120,000 a year, six to a wheel: we need the blade for a backward-curved centrifugal fan. It should move 2,000 m³/h against 350 Pa at 2,435 rpm, blowing freely all round without a scroll.

Heights are from the front face of the flat rear disc, towards the inlet. The front disc lies at 73 mm from its rim in to 150 mm radius. From there it falls away at 11° to 81.6 mm, and an 18 mm radius blends it into an inlet neck of 105.8 mm radius. The blade is welded to both discs.

Tips belong on a 310 mm circle, ±2 mm. The rear disc is flat only outside 82.5 mm radius, and a screwdriver must reach screws at 58 mm radius through the inlet.

Every gram at 115 mm radius pulls outward with 7.5 N; the air resists the rotation with only about 2 N a blade. The air is -25 to 60 °C, with spray and condensation.

The blade's own weight loads it far more than the air, so it should be light. I press it from 1.2 mm 5052-H32, which welds to both discs and stands up to spray. At about 40 g it pulls with 40 × 7.5 = 300 N. A flat panel 150 mm long, held at discs 75 mm apart, would then see (300 × 75/12)/(150 × 1.2²/6) = 52 MPa. The curve makes the blade stiffer than that panel.

The convex face is a single arc of 160 mm radius, which keeps the tool simple. The tip trails the root, and the blade meets the rim at 26 to 30°. It leans 12° from upright.

Two beads, 2.2 mm high, run along the arc and resist its flattening. They are less than two sheet thicknesses deep, so they form in the same tool as the curve.

Both long edges follow the discs closely for welding. At the rear disc the root starts at 82 mm radius, clear of the screws. Its inner corner stands 0.7 mm onto the disc's bend, which rises only 0.04 mm there.

The part in build123d (millimetres):

```python
"""Blade, drawn with its convex face up (+z) and the origin on that face, at the rear disc.

+y points towards the rear disc, away from the inlet. BLADE_PLACE sets the blade in the wheel,
whose axis is z, with the rear disc's front face at z = 103.5 and the inlet towards z = 0.
"""

import math
from build123d import *

SHEET, RIM_R, RIM_H, RIM_BEND = 1.2, 159, 7.5, 5
NECK_R, BELL_R, SHROUD_Z, SHROUD_KNEE, SHROUD_SLOPE = 107, 18, 30.5, 150, 11
PLATE_Z = 103.5
BLADE_R = 160
BLADE_LEAN = 12
BLADE_CROWN = (-56.5, -100)
BLADE_OUTLINE = [(-79, 10), (-57.5, -77), (-57.5, -100), (60, -100), (88, -50, 50), (73, 10)]
BEAD_R, BEAD_H, BEAD_SKEW = 6.5, 2.2, 2
BEADS = [(-21.5, -19, 22), (-54, -16, 24)]  # height on the blade, first and last angle
CUP_R = 51


def tan(angle):
    return math.tan(math.radians(angle))


BLADE_PLACE = Pos(*BLADE_CROWN, PLATE_Z) * Rot(90 - BLADE_LEAN, 0, 0)


def outline(points):
    """A face through corners (x, y) or (x, y, radius)."""
    with BuildSketch(mode=Mode.PRIVATE) as sketch:
        with BuildLine():
            Polyline(*[p[:2] for p in points], close=True)
        make_face()
        for x, y, radius in (p for p in points if len(p) == 3):
            fillet(sketch.vertices().sort_by_distance((x, y))[0], radius)
    return sketch.sketch


def turned(points, mode=Mode.ADD):
    """Revolves corners (r, z) or (r, z, radius) about the fan's axis."""
    return revolve(Plane.XZ * outline(points), Axis.Z, mode=mode)


def shroud_line(t):
    """The shroud's section, t behind its air side."""
    neck, top = NECK_R - SHEET + t, SHROUD_Z - t
    return [(neck, 0), (neck, top - (SHROUD_KNEE - neck) * tan(SHROUD_SLOPE), BELL_R - t), (SHROUD_KNEE, top, BELL_R),
            (RIM_R - t, top, RIM_BEND - t), (RIM_R - t, SHROUD_Z - RIM_H)]


def blade_form(t):
    """All that lies more than t behind the blade's convex face: one arc with two beads."""
    with BuildPart() as beads:
        for y, first, last in BEADS:
            with BuildSketch(Plane(Pos(0, 0, -BLADE_R) * Rot(0, first, 0) * Plane.YZ.location)):
                with Locations(Pos(y, BLADE_R + BEAD_H - BEAD_R) * Rot(0, 0, -90)):
                    Circle(BEAD_R - t)
            revolve(axis=Axis((0, 0, -BLADE_R), (0, 1, 0)), revolution_arc=last - first)
        fillet(beads.faces().filter_by(GeomType.PLANE).edges(), BEAD_R - t - 0.5)
    with BuildPart() as form:
        with BuildSketch(Plane.XZ.offset(-25)):
            with Locations((0, -BLADE_R)):
                Circle(BLADE_R - t)
            Rectangle(220, 110, mode=Mode.INTERSECT)
        extrude(amount=145)
        add(beads.part, rotation=(0, 0, -BEAD_SKEW))
        fillet(form.edges(Select.NEW), 2 + t)
    return form.part


passage = turned([(CUP_R, 0), *shroud_line(0)[:3], (RIM_R, SHROUD_Z), (RIM_R, PLATE_Z), (CUP_R, PLATE_Z)])
with BuildPart() as blade:
    add(blade_form(0))
    add(blade_form(SHEET), mode=Mode.SUBTRACT)
    extrude(outline(BLADE_OUTLINE), BLADE_R, both=True, mode=Mode.INTERSECT)
    add(BLADE_PLACE.inverse() * passage, mode=Mode.INTERSECT)  # its edges follow both plates

result = blade.part
```
